In a turbomolecular pump, fixed blade discs sit between the rows of a spinning rotor. This ring sets their distance. Six are stacked in each pump, so 6,000 are needed a year.

1. Disc pitch 8.5 mm. Each disc is 0.4 mm thick, 143.5 mm across, comes in two loose halves, and has a rim bore of 135 mm.
2. The lowest ring stands on a land 137.5 to 143.9 mm across, with a step 2.2 mm below it.
3. Rotor tips run on 136 mm and may move 0.3 mm sideways.
4. The casing around the stack has a bore of 149 mm.
5. Rings must centre each other, hold the disc rims flat and carry a clamp force of 16 kN.
6. The gas is nitrogen, argon or hydrogen, and the pump is baked at 120 °C.

Height is what counts here, since errors add up through the stack. The ring is turned from 6061-T6 tube, with both seats cut from one zero, and nickel-plated, for a hard surface that gives off little gas. Foot to land is 8.1 mm; with a 0.4 mm disc that makes the 8.5 mm pitch.

The bore of 137.5 mm leaves 0.75 mm round the rotor's tips. The land is 143.9 mm across with a 0.3 mm chamfer, so it grips 2.9 mm of the disc's rim all round. Under 16 kN that contact sees about 12.5 MPa, which aluminium carries easily.

A lip of 144 mm bore hangs 2 mm below the foot. It passes the disc's edge and centres the ring on the land beneath, with 0.1 mm of play. The rebate round the land is 2.2 mm deep, so above a disc the lip stops 0.6 mm short of its floor and all the clamp force goes through the disc's rim. The outside, 148.8 mm, slides into the casing.

The part in CadQuery (millimetres):

```python
"""Compression spacer. Its land and the next spacer's foot pinch a stator's rim; its lip centres it on the land below."""

import cadquery as cq

CASING_BORE = 149
PLAY = 0.1
PITCH = 8.5
SPACER_BORE, LIP_D, LIP_H, REBATE = 137.5, 144, 2, 2.2
SHEET = 0.4
CHAMFER = 0.3

land, outside = PITCH - SHEET, CASING_BORE - 2 * PLAY

bore_r, lip_r, outside_r = SPACER_BORE / 2, LIP_D / 2, outside / 2
land_r = (LIP_D - PLAY) / 2

result = (
    cq.Workplane("XZ")
    .polyline([
        (bore_r, 0),
        (lip_r, 0),
        (lip_r, -LIP_H + CHAMFER),
        (lip_r + CHAMFER, -LIP_H),
        (outside_r, -LIP_H),
        (outside_r, land - REBATE - CHAMFER),
        (outside_r - CHAMFER, land - REBATE),
        (land_r, land - REBATE),
        (land_r, land - CHAMFER),
        (land_r - CHAMFER, land),
        (bore_r, land),
    ])
    .close()
    .revolve(360, (0, 0, 0), (0, 1, 0))
)
```
